This part joins everything on a 91 g guarded quadcopter and takes its wall bumps. Datum: craft centre, level with the motor seats' belly faces; y to the nose, z to the belly.

- Motors at (±30, ±30), on the canopy side: three M1.4 screws on a 6.6 mm circle, one pointing outward. A 3 mm clip turns in the middle.
- Propellers: 51 mm, blades at z = -11. Guard them.
- Flight board: grommets with a 2.6 mm bore, 18.03 mm out on x and y, squeezed to 4.7 mm by a mount plate at z = -14.2. The plate is held by 1.2 mm screws.
- Pack on the belly, sliding along y: 16 mm wide, 11.5 to 12.5 mm thick. Two rubber strips, 2.3 mm tall with feet for 1 mm slots, press it.
- A USB plug, 8.5 mm thick, comes in from the belly at y = 14.6.

Loads: 1 N of thrust per motor, and bumps at 2 m/s, down to 5 °C. Stay within 130 mm square. 1,000 a year.

Bumps arrive at the guards, so I avoid joints there and mould the whole frame in one shot of PP, which is light and bends before it breaks. Its toughness at 5 °C needs a test.

The rings taper both ways from a parting at z = -9.5 outside and -8.9 inside, with walls of 0.8 to 1.4 mm. At the blades they leave 1.5 mm round the tips. Forked struts fall 7 mm from the 1.6 mm motor pads to the rings, and a 4.2 mm bore clears the clip.

The posts rise 4.7 mm from their brackets. The mount plate lands on their ends, so the screws can't crush the grommets further.

The cradle is 16.3 mm wide and 13.5 mm high inside, which presses the strips by 0.3 to 1.3 mm. Its two hoops stand at 18 mm centres and are 2.5 mm wide at the top, so the USB plug just passes the front one. They leave only 1.8 degrees for the mould's shut-off, which will wear.

CAD program (CadQuery, mm):

```python
"""Frame."""

import cadquery as cq
from math import atan2, dist, hypot, radians, sin, sqrt, tan

motor_pitch = 60
stack_pattern = 25.5  # the standard whoop pattern of flight and video boards, turned 45 deg
post_radius = stack_pattern / sqrt(2)
draft = 1
ring_top_z, parting_z, ring_bottom_z = -7, -9.5, -13
ring_top_radii, ring_bottom_radii = (26.65, 27.5), (27.2, 28.0)
ring_throat, ring_throat_z, ring_widest = 26.6, -8.9, 28.1
ring_middle = 27
pad_thickness, pad_flat, dome_knee, dome_slope = 1.6, 6, 14.5, 23
petal_edge = [(25.3, 14.6), (22.2, 9.9), (19, 5.7), (16, 2.7), (13.8, 1.4), (11, 1.05), (7.5, 1.4), (5, 2.3)]  # along an arm, across it
petal_corner = 3.5
fork_edge = [(26.8, 13.4), (24.6, 10.2), (22.5, 7.3), (20, 4.2), (17.3, 1.5)]
fork_notch = [(16, 0.4), (15.6, 0)]
strut_chamfer, fork_chamfer, chamfer_depth = 0.55, 0.2, 0.8
pad_bore, pad_lobe, pad_lobe_radius = 4.2, 1.5, 2.7
pad_window_span, pad_window_width = (4.7, 7.6), 1.9
pip_radius, pip_diameter = 11.5, 0.7
motor_circle = 6.6
motor_hole = 1.6
bracket_thickness, bracket_chamfer = 1, 0.3
bracket_nose = [(16.1, 0), (16.5, 1.4), (17.4, 2.9), (17.9, 5.6)]
bracket_waist = [(20.5, 4.8), (20, 3.4), (21.2, 1.7), (23, 0.9)]
bracket_stem = [(25.2, 0.85), (26.4, 1.3), (26.9, 2.9)]
gusset_out, gusset_span, gusset_width, gusset_depth = 18.8, (2.5, 5), 0.9, 1.3  # under each bracket, from beside the grommet to the ring
rung_out, rung_size, rung_bottom_z = 27.2, (1.1, 7), -12.5
post_diameter, post_end_z, post_pilot, post_pilot_depth = 2.6, -14.2, 0.9, 4.3
bridge_width, bridge_radius, bridge_blends = 1.3, 25, (0.8, 3.5)  # the blends into the rings: inner side, outer side
side_bridge, tail_bridge, nose_bridge = 42.6, 44.2, 42
bridge_top_z, bridge_bottom_z = -7.8, -12
tail_rung, tail_rung_size, tail_rung_top_z, tail_rung_bottom_z = 36, (7, 1.1), -9, -12.5
tongue_width, tongue_end_z, tongue_corner = 4.7, -16, 1.6
stub_span, stub_front, stub_width, stub_top_z, stub_bottom_z = (10.2, 20), 55.3, 2.6, -7.3, -11.5
cradle_width, cradle_wall, hoop_top_z, hoop_lead_in = 18.3, 1, 9.3, 0.4
hoop_pitch, hoop_width = 18, 2.5
floor_top_z, floor_thickness, floor_span = -5.2, 1.5, (3.9, 7.3)
rail_top_z, rail_length, leg_span = -6, 25.2, (7.3, 12.3)
strip_length = 13.4
strip_foot = 1
motor_centres = [(sx * motor_pitch / 2, sy * motor_pitch / 2) for sx, sy in ((1, 1), (-1, 1), (-1, -1), (1, -1))]
Z_AXIS = (0, 0, 0), (0, 0, 1)


def crest(radius):
    """Height of the struts' crest at that distance from a motor."""
    bend = (dome_knee - pad_flat) / sin(radians(dome_slope))
    on_arc = min(max(radius, pad_flat), dome_knee) - pad_flat
    return sqrt(bend**2 - on_arc**2) - bend - max(radius - dome_knee, 0) * tan(radians(dome_slope))


def strut_window(edge, bevel):
    """What is cut from the dome inside that edge: drafted walls, and a chamfer that follows the crest."""
    def outline(grow, height):
        points = []
        for k, (x, y) in enumerate(edge):
            along = (cq.Vector(*edge[min(k + 1, len(edge) - 1)]) - cq.Vector(*edge[max(k - 1, 0)])).normalized()
            x, y = x - along.y * grow, y + along.x * grow
            points.append(cq.Vector(x, y, height(hypot(x, y))))
        beyond = cq.Vector(0.9 * (points[0].x + points[-1].x), 0.9 * (points[0].y + points[-1].y), points[0].z)
        return cq.Wire.assembleEdges([cq.Edge.makeSpline(points, parameters=stations),
                                      cq.Edge.makeLine(points[-1], beyond), cq.Edge.makeLine(beyond, points[0])])

    stations = [sum(dist(a, b) for a, b in zip(edge[:k], edge[1:k + 1])) for k in range(len(edge))]
    return cq.Solid.makeLoft([outline(-0.25, lambda r: ring_bottom_z), outline(0, lambda r: crest(r) - chamfer_depth),
                              outline(1.25 * bevel, lambda r: crest(r) + chamfer_depth / 4), outline(1.25 * bevel, lambda r: 2)], True)


def guard():
    """One ring with its struts and motor pad; the outward diagonal is at 45 deg."""
    petal = strut_window([*petal_edge, (petal_corner, petal_corner), *((y, x) for x, y in reversed(petal_edge))], strut_chamfer)
    half = fork_edge + fork_notch
    fork = strut_window([*((x, -y) for x, y in half[:-1]), *reversed(half)], fork_chamfer)

    def at(radius, drop=0):
        return radius, crest(radius) - drop

    knee_middle = (pad_flat + dome_knee) / 2
    part = (
        cq.Workplane("XZ")
        .moveTo(*at(0))
        .lineTo(*at(pad_flat))
        .threePointArc(at(knee_middle), at(dome_knee))
        .lineTo(*at(ring_middle))
        .lineTo(*at(ring_middle, pad_thickness))
        .lineTo(*at(dome_knee, pad_thickness))
        .threePointArc(at(knee_middle, pad_thickness), at(pad_flat, pad_thickness))
        .lineTo(*at(0, pad_thickness))
        .close()
        .revolve(360, (0, 0), (0, 1))
    )

    above_pad = cq.Workplane("XY", origin=(0, 0, 1))
    window = (
        above_pad
        .polyline([(pad_window_span[0], -pad_window_width / 2), (pad_window_span[1], 0), (pad_window_span[0], pad_window_width / 2)])
        .close()
        .extrude(-4)
        .edges("|Z")
        .fillet(0.3)
    )
    for turn in range(0, 360, 90):
        for opening in (petal, fork, window):
            part = part.cut(opening.rotate(*Z_AXIS, turn))

    part = part.cut(
        cq.Workplane("XY", origin=(0, 0, 1))
        .circle(pad_bore / 2)
        .polarArray(motor_circle / 2, 45, 360, 3)
        .circle(motor_hole / 2)
        .extrude(-4)
    )
    lobe = cq.Workplane("XY", origin=(pad_lobe_radius - pad_lobe / 2, 0, 1)).slot2D(2 * pad_lobe, pad_lobe).extrude(-4)
    for turn in (105, 225, 345):
        part = part.cut(lobe.rotate(*Z_AXIS, turn))

    # the ring's upper outside is an arc that leaves the parting at twice the draft
    run, rise = ring_widest - ring_top_radii[1], ring_top_z - parting_z
    bulge = tan((atan2(run, rise) - radians(2 * draft)) / 2)
    arc_middle = ((ring_widest + ring_top_radii[1] + bulge * rise) / 2, (parting_z + ring_top_z + bulge * run) / 2)
    ring = (
        cq.Workplane("XZ")
        .moveTo(ring_top_radii[1], ring_top_z)
        .lineTo(ring_top_radii[0], ring_top_z)
        .lineTo(ring_throat, ring_throat_z)
        .lineTo(ring_bottom_radii[0], ring_bottom_z)
        .lineTo(ring_bottom_radii[1], ring_bottom_z)
        .lineTo(ring_widest, parting_z)
        .threePointArc(arc_middle, (ring_top_radii[1], ring_top_z))
        .close()
        .revolve(360, (0, 0), (0, 1))
    )
    pip = cq.Solid.makeCone(pip_diameter / 2 + 0.05, pip_diameter / 2, 0.45, cq.Vector(0, -pip_radius, crest(pip_radius) - 0.3))
    return part.union(ring).union(pip)


def across_parting(outline, top_z, bottom_z):
    """A rib drafted both ways from the parting; outline(inset) gives its plan."""
    return cq.Solid.makeLoft([outline(abs(z - parting_z) * tan(radians(draft))).translate(cq.Vector(0, 0, z))
                              for z in (bottom_z, parting_z, top_z)], True)


def bar(x, y, length, width):
    return lambda inset: cq.Workplane("XY", origin=(x, y, 0)).rect(length - 2 * inset, width - 2 * inset).val()


def bridge(distance):
    """A bowed bar between two rings, blended into both."""
    def outline(inset):
        plan = (
            cq.Sketch()
            .push([(distance + bridge_radius, 0)])
            .circle(bridge_radius + bridge_width / 2 - inset)
            .circle(bridge_radius - bridge_width / 2 + inset, mode="s")
            .reset()
            .push([motor_centres[0], motor_centres[3]])
            .circle(ring_top_radii[1] + 0.1 - inset)
            .reset()
            .clean()
            .push([(distance + 1, 0)])
            .rect(8, 22, mode="i")
            .reset()
        )
        for near, blend in zip((distance - 1, distance + bridge_width - 0.3), bridge_blends):
            corners = cq.selectors.BoxSelector((near, -10.9, -1), (near + bridge_width, 10.9, 1))
            plan = plan.vertices(corners).fillet(blend + inset).reset()
        return plan.faces().val().outerWire()
    return outline


def bracket(with_stem):
    """The plate that carries a post, along +x; its stem runs out to a rung."""
    nose = [*((x, -y) for x, y in reversed(bracket_nose[1:])), *bracket_nose]
    waist = bracket_waist + (bracket_stem if with_stem else [])
    other = [(x, -y) for x, y in waist]
    x, y = waist[-1]
    plan = (
        cq.Workplane("XY", origin=(0, 0, parting_z))
        .spline(nose)
        .lineTo(*waist[0])
        .spline(waist[1:], includeCurrent=True)
    )
    if with_stem:
        plan = plan.lineTo(rung_out + 0.3, y).lineTo(rung_out + 0.3, -y)
    return (
        plan.lineTo(x, -y)
        .moveTo(*nose[0])
        .lineTo(*other[0])
        .spline(other[1:], includeCurrent=True)
        .wire()
        .extrude(bracket_thickness)
        .faces(">Z")
        .edges("%BSPLINE")
        .chamfer(bracket_chamfer)
    )


def tail_tongue():
    """The rung at the tail, and the rounded tongue under it."""
    top = tongue_width / 2 + 0.1
    end = top - (tail_rung_top_z - tongue_end_z) * tan(radians(draft))
    tongue = (
        cq.Workplane("XZ")
        .polyline([(-top, tail_rung_top_z), (-end, tongue_end_z), (end, tongue_end_z), (top, tail_rung_top_z)])
        .close()
        .extrude(2 * tail_rung)
        .edges("|Y and <Z")
        .fillet(tongue_corner)
    )
    rung = (
        cq.Workplane("XZ", origin=(0, 0, (tail_rung_top_z + tail_rung_bottom_z) / 2))
        .rect(tail_rung_size[0] + 1, tail_rung_top_z - tail_rung_bottom_z)
        .extrude(2 * tail_rung)
    )
    rib = across_parting(bar(0, -tail_rung, *tail_rung_size), tail_rung_top_z, tongue_end_z)
    return cq.Workplane(obj=rib).intersect(tongue.union(rung))


def cradle():
    """Two rails between the rings, two floor bars, and two hoops with a lead-in for the pack."""
    top = cradle_width / 2
    foot = top + (hoop_top_z - parting_z) * tan(radians(draft))
    side = [(rail_length / 2, parting_z), (leg_span[1], floor_top_z), ((hoop_pitch + hoop_width) / 2, hoop_top_z),
            ((hoop_pitch - hoop_width) / 2, hoop_top_z), (leg_span[0], floor_top_z), (floor_span[0], floor_top_z),
            (floor_span[0], rail_top_z)]
    front = (
        cq.Workplane("XZ")
        .polyline([(foot, parting_z), (top, hoop_top_z), (-top, hoop_top_z), (-foot, parting_z), (cradle_wall - foot, parting_z),
                   (cradle_wall - top, hoop_top_z - cradle_wall), (top - cradle_wall, hoop_top_z - cradle_wall), (foot - cradle_wall, parting_z)])
        .close()
        .extrude(rail_length, both=True)
        .edges("|Y and >Z")
        .fillet(0.8)
    )
    floor = (
        cq.Workplane("XY", origin=(0, 0, floor_top_z))
        .rarray(1, sum(floor_span), 1, 2)
        .rect(cradle_width - cradle_wall, floor_span[1] - floor_span[0])
        .rarray(1, sum(floor_span), 1, 2)
        .rect(strip_length + 0.2, strip_foot)
        .extrude(-floor_thickness)
    )
    lead_in = (
        cq.Workplane("YZ")
        .pushPoints([(hoop * hoop_pitch / 2 + edge * (hoop_width + 0.2) / 2, hoop_top_z - cradle_wall) for hoop in (1, -1) for edge in (1, -1)])
        .polygon(4, 2 * hoop_lead_in)
        .extrude(top - cradle_wall, both=True)
    )
    return (
        cq.Workplane("YZ")
        .polyline(side + [(-y, z) for y, z in reversed(side)])
        .close()
        .extrude(cradle_width, both=True)
        .intersect(front)
        .union(floor)
        .cut(lead_in)
    )


def make_frame():
    links = [across_parting(bar(side * sum(stub_span) / 2, stub_front - stub_width / 2, stub_span[1] - stub_span[0], stub_width), stub_top_z, stub_bottom_z) for side in (1, -1)]
    gussets = (
        cq.Workplane("XY", origin=(gusset_out, 0, parting_z))
        .rarray(1, sum(gusset_span), 1, 2)
        .rect(gusset_width, gusset_span[1] - gusset_span[0])
        .extrude(-gusset_depth)
    )
    for turn, distance in zip(range(0, 360, 90), (side_bridge, nose_bridge, side_bridge, tail_bridge)):
        links.append(across_parting(bridge(distance), bridge_top_z, bridge_bottom_z).rotate(*Z_AXIS, turn))
        links.append(bracket(with_stem=turn != 90).rotate(*Z_AXIS, turn))
        if turn != 90:
            links.append(across_parting(bar(rung_out, 0, *rung_size), parting_z + bracket_thickness, rung_bottom_z).rotate(*Z_AXIS, turn))
        links.append(gussets.rotate(*Z_AXIS, turn))

    part = tail_tongue()
    for link in links:
        part = part.union(link)
    part = part.cut(cq.Workplane("XY").pushPoints(motor_centres).circle(ring_top_radii[1] - 0.1).extrude(20, both=True))

    rings = guard().translate((*motor_centres[0], 0)).mirror("YZ", union=True).mirror("XZ", union=True)
    part = part.union(rings).union(cradle())

    length = parting_z - post_end_z
    post = cq.Solid.makeCone(post_diameter / 2 - length * tan(radians(draft / 2)), post_diameter / 2, length, cq.Vector(post_radius, 0, post_end_z))
    for turn in range(0, 360, 90):
        part = part.union(post.rotate(*Z_AXIS, turn))
    return part.cut(
        cq.Workplane("XY", origin=(0, 0, post_end_z))
        .polarArray(post_radius, 0, 360, 4)
        .circle(post_pilot / 2)
        .extrude(post_pilot_depth)
    )


result = make_frame()
```
